In a hand press, this link joins the crank of the lever to the yoke above the pressing plate. Datum: the upper pin's axis, x forward, y up, with the lower pin straight below.

- Upper pin 12 mm at (0, 0); lower pin 10 mm at (0, -55). The push between them reaches 4 kN.
- The lever's own pivot, a 10 mm pin, lies in the link's plane. Seen from the link, it travels round the upper pin at a radius of 21 mm: from (-15.0, -14.7) with the lever up, past the rear and over the top, to (2.0, 20.9) with the lever down.
- The link must stop the lever at both ends by meeting that pin. A hard pull on the lowered lever presses there with 2.4 kN.
- The lever also carries an 8 mm cross pin in the link's plane. It passes over the top of the link and stands at (18.5, 28.1) with the lever down.
- Sideways room is 9 mm at both pins.
- Below the lower pin there are 19 mm to the bottom of the yoke's slot.
- 400 a year.

The lever's pivot sweeps through the space where a straight link would lie, so the link bulges forward round it. A flat plate can hold this outline and both stops. It is 8 mm S355, laser-cut, with the pin holes finished afterwards, and zinc-plated. The 9 mm room leaves 1 mm of play.

Above and behind the upper pin the edge keeps to about 13 mm from its centre. The passing pin's surface comes to 16 mm, so it clears. The back edge at x = -10 meets the pin with the lever up. A nose in front, with its face at x = 7, meets it with the lever down. The nose's root is about 20 mm wide, so 2.4 kN acting 8 mm above it gives some 36 MPa. The nose ends at y = 23, which leaves 1.1 mm under the lever's cross pin.

The body is about 38 mm wide at mid-height, with its middle 9 mm ahead of the line of push. Compression and bending together come to about 32 MPa at 4 kN. With the link upright, the lower end reaches 16 mm below its pin and clears the slot's bottom by 3 mm. During the stroke the link leans forward by up to 22 degrees, which brings the front of this end down to 17.1 mm and leaves 1.9 mm.

The part in CadQuery (millimetres):

```python
"""Toggle cam."""

from math import asin, cos, degrees, radians, sin
import cadquery as cq


def polar(length, angle, start=(0, 0)):
    """A point (forward, up) at an angle that leans forward from upright."""
    return (start[0] + length * sin(radians(angle)), start[1] + length * cos(radians(angle)))


PIN_D = 10
LEVER_T = 8
CRANK, CRANK_UP, THROW, LINK, TOGGLE_D = 21, 66, 118, 55, 12  # ends 4 degrees past centre


def outline(points):
    """A sketch through corners (x, y, radius)."""
    corners = [p[:2] for p in points]
    flat = cq.Sketch().polygon(corners + corners[:1])
    for x, y, radius in points:
        flat = flat.reset().vertices(cq.selectors.NearestToPointSelector((x, y, 0))).fillet(radius)
    return flat.reset()


def outer_pin_on_cam(lever_angle):
    """Where the lever's pivot lies, seen from the upper pin along the link."""
    crank = CRANK_UP + lever_angle
    return polar(-CRANK, crank - degrees(asin(polar(CRANK, crank)[0] / LINK)))


back = outer_pin_on_cam(0)[0] + PIN_D / 2  # the link's back meets the lever's pivot when the lever is up
nose = outer_pin_on_cam(THROW)[0] + PIN_D / 2  # and its nose when the lever is down
corners = [(-15, -LINK - 16, 15), (19, -LINK - 16, 16), (19, -50, 20), (29, -25, 35), (24, 4, 20), (27, 15, 8), (22, 23, 4), (nose, 23, 1), (nose, 13, 2),
           (-13, 13, 13), (-13, -5, 8), (back, -11, 5), (back, -34, 30), (-15, -46, 20)]

face = (
    outline(corners)
    .push([(0, 0)]).circle(TOGGLE_D / 2, mode="s").reset()
    .push([(0, -LINK)]).circle(PIN_D / 2, mode="s").reset()
)

result = cq.Workplane("XY").placeSketch(face).extrude(LEVER_T)
```
